A pipe crawler's lamp has a wire room open at the back. Design the part that closes it, brings in the cable and gives the connector's slack wires room to fold. It comes off whenever the lamp is unplugged.

Datum: the midpoint between two M2.5 threads in the lamp's flat back face.

- Threads: ±24.5 mm to the sides, 7 mm deep.
- Opening: 37.8 mm wide and 21.8 mm high, its middle 0.2 mm below the datum.
- Cable: 4.2 mm with three cores, through a bought gland with an M8 thread 5 mm long, leaving straight back.
- About 55 mm of loose wire must fit, partly in the lamp's own 23 mm deep room.
- Water at up to 1 bar; sewage; handling with gloves.
- 150 a year.

Folding 55 mm of wire without pinching it needs depth, so I make a box 24 mm deep with a 19 mm cavity. The cavity matches the lamp's opening less 0.2 mm all round, too small a ledge to catch a wire.

The back is 5 mm thick, the length of the gland's thread, and the gland sits in the middle. An O-ring of 1.2 mm cord lies in a groove round the cavity. At 1 bar the water adds about 100 N of closing force, so two screws are enough.

They sit in the thick ends, 49 mm apart, where the 56 mm width gives them solid metal. Their heads are sunk 4 mm, so 25 mm screws get 5 mm of thread. The cap is milled from 6061 and anodised black. Generous 8 mm corners suit the cutter and the glove. Square edges round the back could cut that glove each time the lamp is unplugged, so the rim has a 0.4 mm chamfer all round. That still leaves 0.45 mm of flat rim beside the screw heads' 5.3 mm seats.

CAD program (FreeCAD, mm):

```python
"""Lamp cap. The brief's datum is at (0, 63, 3); y points back and z up."""

import FreeCAD as App
import Part
from FreeCAD import Vector

SIDES = (1, -1)  # the crawler's left (+x) and right (-x); its nose points to -y
BACK = Vector(0, 1, 0)

CLEARANCE = {1.6: 1.8, 2: 2.4, 2.5: 2.9, 3: 3.4, 4: 4.5, 5: 5.5, 6: 6.6}
COUNTERBORE_D = 5.3
EDGE_BREAK = 0.4  # chamfer on edges that a hand meets
GLAND = {1: (1.3, 0.78), 1.2: (1.6, 0.9), 1.5: (2.1, 1.15)}  # O-ring cord: width and depth of its face groove
LAMP_BACK = 63
LAMP_CAP_END = 87
LAMP_CAP_Z = 3
LAMP_CAP_SCREWS = [Vector(s * 24.5, LAMP_BACK, LAMP_CAP_Z) for s in SIDES]


def bore(part, places, d, depth, above=0):
    """Cuts holes that go from above each place to a depth below it, along y."""
    return part.cut([Part.makeCylinder(d / 2, depth + above, p - BACK * depth, BACK) for p in places])


def lifted(places, height):
    return [p + BACK * height for p in places]


def panel(half_width, bottom, top, radius, start, end):
    """A block from start to end along y, with its four corners in (x, z) rounded."""
    block = Part.makeBox(2 * half_width, end - start, top - bottom, Vector(-half_width, start, bottom))
    corners = [e for e in block.Edges if abs(e.tangentAt(e.FirstParameter).y) > 0.9]
    return block.makeFillet(radius, corners)


def seal_groove(path, cord, start):
    """The face groove of an O-ring; path(grow, start, end) is the block that its middle line encloses."""
    width, depth = GLAND[cord]
    return path(width / 2, start, start + depth).cut(path(-width / 2, start, start + depth))


def lamp_cap_seal(grow, start, end):
    return panel(20.5 + grow, LAMP_CAP_Z - 12.7 - grow, LAMP_CAP_Z + 12.3 + grow, 5 + grow, start, end)


cap = panel(28, LAMP_CAP_Z - 14.2, LAMP_CAP_Z + 14.2, 8, LAMP_BACK, LAMP_CAP_END)
cap = cap.makeChamfer(EDGE_BREAK, [e for e in cap.Edges if e.BoundBox.YMin > LAMP_CAP_END - 0.01])
cap = cap.cut(lamp_cap_seal(-1.8, LAMP_BACK, LAMP_CAP_END - 5))
cap = cap.cut(seal_groove(lamp_cap_seal, 1.2, LAMP_BACK))
cap = bore(cap, LAMP_CAP_SCREWS, CLEARANCE[2.5], 0, above=20)
cap = bore(cap, lifted(LAMP_CAP_SCREWS, 20), COUNTERBORE_D, 0, above=5)
cap = bore(cap, [Vector(0, LAMP_CAP_END, LAMP_CAP_Z)], 8, 5)

result = cap
Part.show(result)
```
